Two gearmotors in one robot use this pinion: one drives a lift, the other a turntable. Distances run from the gearmotor's flange.

- Shaft: 14 mm, 5 x 5 x 25 mm key, shoulder at 6 mm, end at 35.5 mm. A cap screwed to the shaft's end clamps the pinion against the shoulder.
- Lift: a 100-tooth gear at 122 mm centres, teeth from 17 to 33 mm.
- Turntable: a hardened 180-tooth ring at 202 mm centres, teeth from 17 to 37 mm. Both are module 2, 20°.
- The gearmotor is removed with its pinion on, through a 50.2 mm hole.
- The gearmotor has 0.2 mm of play in that hole.
- Worst load: 37 N m, in both directions, from the turntable.
- Greased, indoors. 600 a year.

Both centre distances leave a pitch radius of 22 mm, so the pinion has 22 teeth. Its tip diameter is 48 mm, which passes the 50.2 mm hole with 1.1 mm a side.

One part serves both places because its teeth run from 14 to 36 mm. They cover the lift gear's whole face and 19 mm of the ring's. At 37 N m the tooth force is 37/0.022 = 1,680 N, and the root sees about 1,680/(19 x 2 x 0.33) = 134 MPa. I make it from 42CrMo4 and harden it, since it runs against a hardened ring and each of its teeth meshes eight times per turn of that ring.

A 30 mm hub fills the space down to the shaft's shoulder. The whole pinion is 30 mm long and ends 0.5 mm beyond the shaft, so the cap clamps the pinion and not the shaft.

The teeth are cut with 0.25 mm of backlash, because the gearmotor can sit 0.1 mm off centre. The keyway is broached right through. The bore is ground after hardening.

The part in build123d (millimetres):

```python
"""Pinion. z = 0 is where its teeth begin, 14 mm from the gearmotor's flange, and +z points away from the flange."""

import math
from build123d import *

def sin(angle):
    return math.sin(math.radians(angle))


def cos(angle):
    return math.cos(math.radians(angle))


def tan(angle):
    return math.tan(math.radians(angle))


SIDES = (-1, 1)
MODULE = 2
PINION_TEETH = 22
BACKLASH, PINION_BACKLASH = 0.12, 0.25  # the pinions' reducers have 0.2 of play in their seats
PINION_W = 22
PINION_HUB = 8
KEY_W = 5
SERVO_SHAFT = 14


def corner_cuts(points):
    """For each corner (x, y, radius) of a polygon: where its rounding begins, its middle, and where it ends."""
    cuts = []
    for k, point in enumerate(points):
        here, radius = Vector(*point[:2]), point[2] if len(point) > 2 else 0
        back, on = ((Vector(*points[i % len(points)][:2]) - here).normalized() for i in (k - 1, k + 1))
        half = back.get_angle(on) / 2
        reach = radius / tan(half)
        cuts.append((here + back * reach, here + (back + on).normalized() * (radius / sin(half) - radius), here + on * reach) if radius else (here,))
    return cuts


def outline(points):
    """A polygon with rounded corners, as a face that looks up."""
    cuts = corner_cuts(points)
    with BuildSketch() as sketch:
        with BuildLine():
            for cut, following in zip(cuts, cuts[1:] + cuts[:1]):
                if len(cut) == 3:
                    ThreePointArc(*cut)
                if (following[0] - cut[-1]).length > 1e-6:
                    Line(cut[-1], following[0])
        make_face()
    face = sketch.face()
    return face if face.normal_at().Z > 0 else -face


def chamfered(points):
    """A turned section (r, z, chamfer) with its chamfers cut."""
    out = []
    for k, point in enumerate(points):
        here = Vector(*point[:2])
        ends = [here + (Vector(*points[i % len(points)][:2]) - here).normalized() * point[2] for i in (k - 1, k + 1)] if len(point) > 2 else [here]
        out += [(v.X, v.Y) for v in ends]
    return out


def turn(section, mode=Mode.ADD):
    revolve(Plane.XZ * outline(chamfered(section)), Axis.Z, mode=mode)


def block(x0, x1, y0, y1, z0, z1, radius=0, mode=Mode.ADD):
    extrude(Pos(0, 0, z0) * outline([(x0, y0, radius), (x1, y0, radius), (x1, y1, radius), (x0, y1, radius)]), z1 - z0, mode=mode)


def gear_face(teeth):
    """Involute teeth of 20 degrees, the first on +x."""
    pitch = MODULE * teeth / 2
    base, tip, root = pitch * cos(20), pitch + MODULE, pitch - 1.25 * MODULE
    involute = lambda r: math.degrees(math.sqrt((r / base) ** 2 - 1) - math.acos(base / r))
    backlash = PINION_BACKLASH if teeth == PINION_TEETH else BACKLASH
    half = lambda r: 90 / teeth - math.degrees(backlash / 2 / pitch) + involute(pitch) - involute(max(r, base))
    spot = lambda r, angle: Vector(r * cos(angle), r * sin(angle))
    foot, edges = max(root, base), []
    for k in range(teeth):
        middle = 360 * k / teeth
        for s in SIDES:
            edges.append(Edge.make_three_point_arc(*(spot(r, middle + s * half(r)) for r in (foot, pitch, tip))))
            if foot > root:
                edges.append(Edge.make_line(spot(root, middle + s * half(root)), spot(foot, middle + s * half(root))))
        edges.append(Edge.make_line(spot(tip, middle - half(tip)), spot(tip, middle + half(tip))))
        edges.append(Edge.make_line(spot(root, middle + half(root)), spot(root, middle + 360 / teeth - half(root))))
    return Face(Wire(edges))


def cut_teeth(teeth, z0, z1):
    extrude(Pos(0, 0, z0) * gear_face(teeth), z1 - z0, dir=(0, 0, 1), mode=Mode.INTERSECT)


def tip_radius(teeth):
    return MODULE * (teeth + 2) / 2


def keyway_depth(bore):
    return bore / 2 + 2.3  # DIN 6885, key 5 x 5


PINION_SECTION = [(SERVO_SHAFT / 2, -PINION_HUB, 0.3), (15, -PINION_HUB, 0.5), (15, -1), (16, 0), (tip_radius(PINION_TEETH), 0), (tip_radius(PINION_TEETH), PINION_W), (SERVO_SHAFT / 2, PINION_W, 0.3)]
section = PINION_SECTION
teeth = PINION_TEETH
bore = SERVO_SHAFT

z0, z1 = min(p[1] for p in section), max(p[1] for p in section)
with BuildPart() as part:
    turn(section)
    cut_teeth(teeth, z0, z1)
    block(0, keyway_depth(bore), -KEY_W / 2, KEY_W / 2, z0, z1, mode=Mode.SUBTRACT)

result = part.part
```
